- Turns two cams from one knob, through 180 degrees, in the lid of a bench instrument.
- Positions are along the axis from the lid's centre, front negative (mm).
- Knob hub: bore 8, from -67.5 to -54.2, with an M4 set screw at -59.5.
- Front bush: bore 8.05, from -54 to -48.5. Rear bush: bore 6.05, from 50 to 54, its flange at the back.
- Cams: from -41.5 to -25.5 and from 33.5 to 49.5. Their bores are 8.15 with a flat 3.08 from the axis, facing the same way as the set screw. They must not slide.
- Cams and bushes are already in the lid when the shaft goes in, from the front.
- A pull on the knob must end on the rear bush's flange.
- Worst load: 2.5 N m at the knob, and 125 N upwards at each cam.
- Quantity: 1,500 a year.

The shaft is threaded through bushes and cams from the front, so nothing on it may be thicker than the front bush's bore. I turn it from stainless 303, 126 mm long and 8 mm across, with 7.95 mm in the front bush and a 5.95 mm journal at the rear.

Flats are milled 3 mm from the axis for the set screw and the cams. They lie in one plane, so knob and cams keep their angle. The cams' flat stops at -41.6, and the round beyond it keeps the front cam from moving forward. Clips fitted afterwards hold the front cam from behind and the rear cam from the front; the rear bush stops the latter's other end. A third clip behind the rear bush takes a pull on the knob.

The weakest place is a clip groove between the cams, 5.95 mm across: 125 N x 14.5 mm / 20.7 mm³ = 88 MPa of bending. With half the torque, 30 MPa of shear, it stays well below yield.

The part in OpenSCAD (millimetres):

```openscad
// Shaft.

$fn = 96;

STEEL = 2;
BRACKET_Y = 51;
KNOB_Y = -70;
HUB_L = 15.8;
SHAFT_D = 8;
SHAFT_FLAT = 3;
SHAFT_Y0 = -67;
SHAFT_Y1 = 59;
JOURNAL_D = 6;
SHAFT_FRONT = -BRACKET_Y + 3;
SHAFT_SHOULDER = BRACKET_Y - 1;
CAM_CLIP = 6;
END_CLIP = 5;
CLIP_GROOVE = 0.8;
RUN = 0.05;
CHAMFER = 0.4;
CAM_Y = 37.5;
CAM_T = 8;
CAM_HUB = 8;
EPS = 0.01;
CLIPS = [
    [CAM_T / 2 + CAM_HUB - CAM_Y + 0.45, CAM_CLIP],
    [CAM_Y - CAM_T / 2 - 0.45, CAM_CLIP],
    [BRACKET_Y + STEEL + 1.45, END_CLIP]
];  // place, size
SHAFT_FLATS = [
    [SHAFT_Y0 - EPS, KNOB_Y + HUB_L],
    [-CAM_Y - CAM_T / 2 - 0.1, SHAFT_SHOULDER + EPS]
];

r = SHAFT_D / 2;
front = (SHAFT_D - RUN) / 2;
rear = (JOURNAL_D - RUN) / 2;

module tube(outer, bore, length) {
    rotate_extrude()
        translate([bore / 2, 0])
            square([(outer - bore) / 2, length]);
}

module shaft() {
    difference() {
        rotate_extrude()
            polygon([
                [0, SHAFT_Y0],
                [front - CHAMFER, SHAFT_Y0],
                [front, SHAFT_Y0 + CHAMFER],
                [front, SHAFT_FRONT],
                [r, SHAFT_FRONT],
                [r, SHAFT_SHOULDER],
                [rear, SHAFT_SHOULDER],
                [rear, SHAFT_Y1 - CHAMFER],
                [rear - CHAMFER, SHAFT_Y1],
                [0, SHAFT_Y1]
            ]);

        for (clip = CLIPS)
            translate([0, 0, clip[0] - CLIP_GROOVE / 2])
                tube(SHAFT_D + 1, clip[1] - RUN, CLIP_GROOVE);

        for (flat = SHAFT_FLATS)
            translate([-SHAFT_FLAT - 2, -SHAFT_D / 2, flat[0]])
                cube([2, SHAFT_D, flat[1] - flat[0]]);
    }
}

shaft();
```
